Two posts hold the drive head of a bench sampler above its base; design one that serves on both sides. Datum: the middle of the post's foot on the deck, x outward, y back, z up.

- Deck: 2 mm sheet over a 5 mm steel beam, with 6.6 mm holes at y ±18.
- Head end plate: 10 mm thick, inner face at x 2, lower edge at z 79. It has three countersunk holes for M5 at z 90, y -20, 0 and 20.
- Head floor, z 77 to 79: its opening starts at x -6.5 and is 61 mm long in y, centred.

The post carries about 50 N of weight. A probe pushes up with 40 N, 416 mm in front of the posts, and nearly all of that moment, 16 N m, can fall on one post. Indoor use, with splashes. We need 600 a year.

The end plate must stand on something solid, or its screws carry the head in shear. So the post is a 12 by 60 bar with a step at z 79. Above the step an 8 mm tongue runs 22 mm up the plate's inner face, and the plate's edge rests on the remaining 4 mm.

The 60 mm depth faces the moment: 16,000 / (8 × 60² / 6) = 3.3 MPa in the tongue, before its holes are taken off. At the foot, the front screw pulls against the rear edge, 48 mm away: 16,000 / 48 = 330 N, easy for an M6 with 15 mm of thread in aluminium. Three M5 threads go right through the tongue.

6061-T6 flat bar needs only the step milled and the holes made, with the foot tapped in a jig. Powder coat keeps splashes off. The hole pattern is symmetrical in y, so the same post, turned half round, fits the other side.

The part in build123d (millimetres):

```python
"""Post."""

from build123d import *

DOWN = (0, 0, -1)
BOTH = (-1, 1)
LOW = (Align.CENTER, Align.CENTER, Align.MIN)
PITCH = {2.5: 0.45, 3: 0.5, 4: 0.7, 5: 0.8, 6: 1}
DECK_Z = 60
POST_T = 12
POST_Y = 458
POST_W = 60
POST_BOLT_PITCH = 36
TONGUE_T, TONGUE_H, TONGUE_SCREW_PITCH = 8, 22, 20
HEAD_Y, HEAD_Z = 373, 137
SKIN = 2


def seats(way, *points):
    """Places on a face that looks that way."""
    return [Location(Plane(origin=p, z_dir=way)) for p in points]


def block(x, y, z, mode=Mode.ADD):
    with Locations((min(x), min(y), min(z))):
        Box(max(x) - min(x), max(y) - min(y), max(z) - min(z), align=Align.MIN, mode=mode)


def drilled(places, d, depth):
    with Locations(*places):
        Hole(d / 2, depth)


def tapped(places, d, depth):
    """A blind thread, with its core drilled two pitches deeper."""
    drilled(places, d, depth)
    drilled(places, d - PITCH[d], depth + 2 * PITCH[d])


def across(side, x, spots):
    return seats((side, 0, 0), *[(x, y, z) for y, z in spots])


TONGUE_AT = [(POST_Y - HEAD_Y + k * TONGUE_SCREW_PITCH, SKIN + TONGUE_H / 2) for k in (-1, 0, 1)]

shoulder = HEAD_Z + SKIN - DECK_Z
with BuildPart() as post:
    Box(POST_T, POST_W, shoulder + TONGUE_H, align=LOW)
    block((TONGUE_T - POST_T / 2, POST_T), (-POST_W, POST_W), (shoulder, shoulder + TONGUE_H), Mode.SUBTRACT)  # the end plate stands on this step
    drilled(across(1, POST_T / 2, [(y + HEAD_Y - POST_Y, z + HEAD_Z - DECK_Z) for y, z in TONGUE_AT]), 5, POST_T)
    tapped(seats(DOWN, *[(0, s * POST_BOLT_PITCH / 2, 0) for s in BOTH]), 6, 15)

result = post.part
```
